Design the housing between a joint module's front ring and its rear cover. Datum: the module's mounting face, z = 0, with everything behind it at negative z.

- Front ring: ends at z -7, 57 outside, spigot 45 x 3.7, six M2.5 screws on 51 from 0°, entering 6.
- Gear ring: 45 outside, z -11 to -18, with a key 7 wide and 2 high at 195°. It reacts 6.3 N m.
- Motor carrier: a disc 45 across, back face at z -20, pushed in from the front.
- Rotor: 48.6 across, from z -22.5 back.
- Rear cover: meets you at z -36, spigot 49.6, four M2 on 53.3 at 45°, entering 3.2.
- Plug plate: 0.8 thick, in that joint, 37° either side of 180° out to radius 27.6; two M1.6 at radius 26.2, ±30°.
- Lead guide: a nylon channel 6.6 wide, bonded into the case at 195°, radius 24.8 to 26.8, z -22 to -36. Its 0.8 wall keeps the leads off the rotor.

Five leads, up to 1 mm thick, must pass from front to back. The outside must enter a 57.2 bore. We use 900 a year.

The case is a tube with two bores, so it is turned from 6061 bar, 57 outside and 29 long. The front bore of 45 takes spigot, gear ring and motor carrier. The rear bore of 49.6 leaves 0.5 round the rotor. Between them stands a ledge, bored 42 and 2 thick. It stops the carrier at z = -20 and ends 0.5 before the rotor.

One keyway, 7 wide, is broached straight through. It takes the gear ring's key and gives the leads, in their guide, their way past the rotor. Its floor is 26.8 from the axis, which leaves 1.7 of wall at its middle and 1.5 at its corners. If the key alone held 6.3 N m, it would press on the keyway with about 20 MPa.

The wall round the rotor is 3.7 mm. The M2 threads sit in its middle, with 0.85 of metal on either side; M2.5 would leave only 0.6. A seat 0.8 deep sinks the plug plate flush with the rear face, so the cover closes over it.

The part in build123d (millimetres):

```python
"""Case short."""

import math
from collections import namedtuple
from dataclasses import dataclass, replace
from functools import cache
from build123d import *

Thread = namedtuple("Thread", "pitch core clear bore head socket")  # ISO metric coarse, ISO 4762 heads
METRIC = {
    1.6: Thread(0.35, 1.25, 1.8, 3.4, 3, 1.5),
    2: Thread(0.4, 1.6, 2.4, 4.2, 3.8, 1.5),
    2.5: Thread(0.45, 2.05, 2.9, 5, 4.5, 2),
    3: Thread(0.5, 2.5, 3.4, 6, 5.5, 2.5),
    4: Thread(0.7, 3.3, 4.5, 8, 7, 3),
    5: Thread(0.8, 4.2, 5.5, 10, 8.5, 4),
    6: Thread(1, 5, 6.6, 11, 10, 5),
}
PLAY = 0.04
PIN_SEAT = 4


@dataclass(frozen=True)
class Module:
    """A planetary joint module. Its mounting face is z = 0, and the output looks along +z."""

    size: str  # of its motor and plug plate
    front: str  # of its front ring, output flange, output bearing, lead guide and rear cover
    case: str
    stages: tuple  # ratio and face width of each, from the output
    peak: float  # N m at the output, held to this by the drive's current limit
    d: float
    ring: float  # length of the front ring
    notch: float  # depth of its screw notches
    spigot: float
    head: float  # of the output flange
    bearing: tuple  # at the output: bore, outside, width
    lip: float  # from the face to that bearing
    shoulder: float  # that its inner ring lies between
    z_scale: float  # the back of the output encoder's ring
    pin: float  # the carrier's six drive pins; they slip into the output flange, and are bonded there
    pin_pcd: float
    gear_d: float
    gear: float  # length of the reducer
    stator_d: float
    stator: float  # over the end turns
    teeth: int
    poles: int
    holes: int
    phase: float  # angle of the first mounting hole
    key: float  # angle of the keyway, which also takes the leads
    screw: float  # on the case and the output
    mount_pcd: float
    output_pcd: float
    grip: float  # of the output screws
    ring_screw: float
    ring_pcd: float
    edge: float  # chamfer round the face

    name = property(lambda m: f"{m.ratio}:1" + " base" * (m is BASE))
    ratio = property(lambda m: round(math.prod(ratio for ratio, _ in m.stages)))
    pitch_d = property(lambda m: m.gear_d - 5)  # of the ring gear
    stack = property(lambda m: m.stator - 2 * END_TURNS)
    motor = property(lambda m: AIR_GAP_SHEAR * math.pi / 2 * m.stator_d**2 * m.stack / 1000)  # N m, for any length of time
    rated = property(lambda m: math.floor(min(m.motor * m.ratio * EFFICIENCY[len(m.stages)], m.flanks)))
    lip_bore = property(lambda m: m.head + 3)
    scale = property(lambda m: "small" if m.head == WRIST.head else "large")  # its encoder ring
    rotor_d = property(lambda m: m.stator_d + 2 * (AIR_GAP + MAGNET_WALL + YOKE_WALL))
    motor_bore = property(lambda m: m.rotor_d + 1)
    cover_pcd = property(lambda m: (m.motor_bore + m.d) / 2)
    key_to = property(lambda m: m.d / 2 - 1.7)
    z_gear = property(lambda m: -m.lip - m.bearing[2])
    z_hub = property(lambda m: m.z_gear + (-SHIM if m is BASE else HUB_SHIM[2]))  # the output flange's back
    z_carrier = property(lambda m: min(m.z_hub, m.z_gear))
    z_screw = property(lambda m: m.z_gear + PIN_SEAT + CENTRE_GRIP)
    z_seat = property(lambda m: m.z_gear - m.gear - SEAT_DISC)
    z_rotor = property(lambda m: m.z_seat - SEAT_STEP - m.stator)
    z_seam = property(lambda m: m.z_rotor - 3.5)
    length = property(lambda m: COVER_LENGTH - m.z_seam)

    @property
    def flanks(self):
        """N m that the sun of the output stage endures, against three planets."""
        ratio, face = self.stages[0]
        sun = self.pitch_d / (ratio - 1)
        planet = (self.pitch_d - sun) / 2
        force = (FLANK_PRESSURE / ZONE_FACTOR) ** 2 * face * sun * planet / (planet + sun)
        return 3 * force * (sun + planet) / 1000


AIR_GAP_SHEAR, END_TURNS = 0.0138, 1.5  # N/mm2; the coils' height beyond the iron
EFFICIENCY = {1: 0.94, 2: 0.72}  # by the number of stages
FLANK_PRESSURE, ZONE_FACTOR = 1500, 474  # ISO 6336, case-hardened steel at 20 degrees
SHIM = 0.2  # DIN 988, picked from 0.1 to 0.5 so that the ring gear backs the pressed output bearing
LEDGE = (1.5, 2)  # in the case, behind the stator seat: width and thickness
CENTRE_GRIP = 6.2
HUB_SHIM = (10, 16, 0.3)  # DIN 988, picked so that the carrier's rim nips the bearing's inner ring by 0.02
KEY_WIDTH = 7
CASE_THREADS = (7, 4)  # deep, for the front ring and the cover
SEAT_DISC = 2
SEAT_STEP = 1.5
AIR_GAP, MAGNET_WALL, YOKE_WALL = 0.3, 1.5, 1
COVER_LENGTH = 11
PLUG_PLATE = 0.8
PLATE_SPAN = 37
PLATE_LAP = 2.8
PLATE_PLAY = 0.1
PLATE_SCREW = 1.6
PLATE_THREAD = 4
SMALL_CORNER = 1.6  # that a 3 mm cutter leaves
VENT_D = 3
WRIST = Module("small", "small", "short", stages=((10, 4),), peak=7, d=57, ring=7, notch=3, spigot=41, head=34, bearing=(30, 41, 5), lip=6, shoulder=32, z_scale=-4,
               pin=3, pin_pcd=20, gear_d=45, gear=7, stator_d=43, stator=11, teeth=24, poles=28, holes=6, phase=90, key=195, screw=3, mount_pcd=50, output_pcd=27, grip=7,
               ring_screw=2.5, ring_pcd=51, edge=0.3)
STRONG = replace(WRIST, case="long", stages=((5, 6.5), (8, 2)), peak=27, gear=14)
BASE = replace(STRONG, front="base", case="base", stages=((5, 5.5), (8, 2)), d=64, ring=18, notch=4, spigot=44, head=38, bearing=(30, 55, 10), shoulder=37,
               pin=5, pin_pcd=21, mount_pcd=51.5, output_pcd=32, ring_pcd=59.5)
HOUSING_SHOULDER = 47
BASE_RING_SCREWS = 8
LARGE = Module("large", "large", "large", stages=((6.4, 8), (10, 2.5)), peak=60, d=70, ring=19, notch=9, spigot=46, head=38, bearing=(35, 47, 7), lip=4, shoulder=37, z_scale=-3.2,
               pin=4, pin_pcd=24, gear_d=55, gear=16, stator_d=56, stator=15, teeth=36, poles=42, holes=7, phase=-9.9, key=183, screw=4, mount_pcd=56, output_pcd=28, grip=6,
               ring_screw=3, ring_pcd=62.5, edge=2)
LARGE_VENTS = (151, 136)
LARGE_VENT_Z = -36


def over(plane):
    """The same plane, looking the other way."""
    return Plane(plane.origin, x_dir=plane.x_dir, z_dir=-plane.z_dir)


Round = namedtuple("Round", "x y r")
DOWN = (Align.CENTER, Align.CENTER, Align.MAX)
CENTRE = [(0, 0)]


def polar(r, angle):
    return r * math.cos(math.radians(angle)), r * math.sin(math.radians(angle))


def circle_of(d, count, first=0):
    return [polar(d / 2, first + k * 360 / count) for k in range(count)]


def ring_holes(m):
    count, between = (BASE_RING_SCREWS, m.key) if m is BASE else (m.holes, m.phase)
    return circle_of(m.ring_pcd, count, between + 180 / count)


def cover_holes(m):
    return circle_of(m.cover_pcd, 4, 45)


def plate_holes(m):
    return [polar((m.motor_bore + PLATE_LAP) / 2, 180 + way * (20 if m is LARGE else 30)) for way in (1, -1)]


def outline(*nodes):
    """A face through corners (x, y) or (x, y, radius), drawn anticlockwise round any Round among them."""
    radii = [n.r if isinstance(n, Round) else 0 for n in nodes]
    centres = [Vector(n[0], n[1]) for n in nodes]
    lines = []
    for k, (a, ra) in enumerate(zip(centres, radii)):
        b, rb = centres[(k + 1) % len(nodes)], radii[(k + 1) % len(nodes)]
        out = (b - a).normalized().rotate(Axis.Z, -math.degrees(math.acos((ra - rb) / (b - a).length)))
        lines.append(Edge.make_line(a + out * ra, b + out * rb))
    arcs = [Edge.make_tangent_arc(lines[k - 1] @ 1, lines[k - 1] % 1, lines[k] @ 0) for k, r in enumerate(radii) if r]
    face = Face(Wire(lines + arcs))
    for node, centre, r in zip(nodes, centres, radii):
        if len(node) == 3 and not r:
            face = face.fillet_2d(node[2], [face.vertices().sort_by_distance(centre)[0]])
    return face


def prism(plane, face, depth, mode=Mode.ADD):
    """Extrudes a face that is drawn on the plane, along the plane's normal."""
    return extrude(plane * face, amount=abs(depth), dir=plane.z_dir * math.copysign(1, depth), mode=mode)


def turned(section):
    """Revolves a half section of (radius, z) about Z."""
    revolve(Plane.XZ * outline(*section), axis=Axis.Z)


def drill(plane, points, d, depth):
    with Locations(plane), Locations(*points):
        Cylinder(d / 2, depth, align=DOWN, mode=Mode.SUBTRACT)


def tap(plane, points, d, depth):
    """A blind tapped hole, drilled two pitches deeper than its thread."""
    drill(plane, points, d, depth)
    drill(plane, points, METRIC[d].core, depth + 2 * METRIC[d].pitch)


def case_section(m):
    r, gear, motor = m.d / 2, m.gear_d / 2, m.motor_bore / 2
    ledge, under, top = gear - LEDGE[0], m.z_seat - LEDGE[1], m.z_gear if m is BASE else -m.ring
    outside = [(r - 0.2, -m.ring), (r, -m.ring - 0.2), (r, m.z_seam + 0.2), (r - 0.2, m.z_seam)]
    mouth = HOUSING_SHOULDER / 2 - gear if m is BASE else 0.3
    inside = [(motor + 0.3, m.z_seam), (motor, m.z_seam + 0.3), (motor, under), (ledge, under), (ledge, m.z_seat), (gear, m.z_seat), (gear, top - mouth), (gear + mouth, top)]
    presser = m.bearing[1] / 2 - PLAY  # the base's spigot presses on its bearing's split outer ring
    return outside + inside + [(presser - 0.3, top), (presser, top - 0.3), (presser, -m.ring)] * (m is BASE)


def plate_sector(m, play=0):
    """What the plug plate takes of a module's seam."""
    apex = Vector(play / math.sin(math.radians(PLATE_SPAN)), 0)
    with BuildSketch() as sector:
        Circle(m.motor_bore / 2 + PLATE_LAP + play)
        Polygon(apex, *[apex + Vector(polar(m.d, 180 + way * PLATE_SPAN)) for way in (-1, 1)], align=None, mode=Mode.INTERSECT)
        fillet([v for v in sector.vertices() if v.X < 0], SMALL_CORNER)
    return sector.face()


@cache
def make_case(m):
    seam = Plane.XY.offset(m.z_seam)
    with BuildPart() as case:
        turned(case_section(m))
        tap(Plane.XY.offset(-m.ring), ring_holes(m), m.ring_screw, CASE_THREADS[0])
        tap(over(seam), cover_holes(m), 2, CASE_THREADS[1])
        with Locations(Rot(0, 0, m.key)):
            Box(m.key_to, KEY_WIDTH, m.length, align=(Align.MIN, Align.CENTER, Align.MAX), mode=Mode.SUBTRACT)
        prism(seam, plate_sector(m, PLATE_PLAY), PLUG_PLATE, Mode.SUBTRACT)
        tap(over(seam.offset(PLUG_PLATE)), plate_holes(m), PLATE_SCREW, PLATE_THREAD)
        if m is LARGE:
            for angle in LARGE_VENTS:
                drill(radial(m.d / 2, angle, LARGE_VENT_Z), CENTRE, VENT_D, 5)
    return case.part


def radial(r, angle, z):
    """The plane that touches a drum of radius r, looking outward."""
    return Plane((*polar(r, angle), z), x_dir=(0, 0, 1), z_dir=(*polar(1, angle), 0))


result = make_case(WRIST)
```
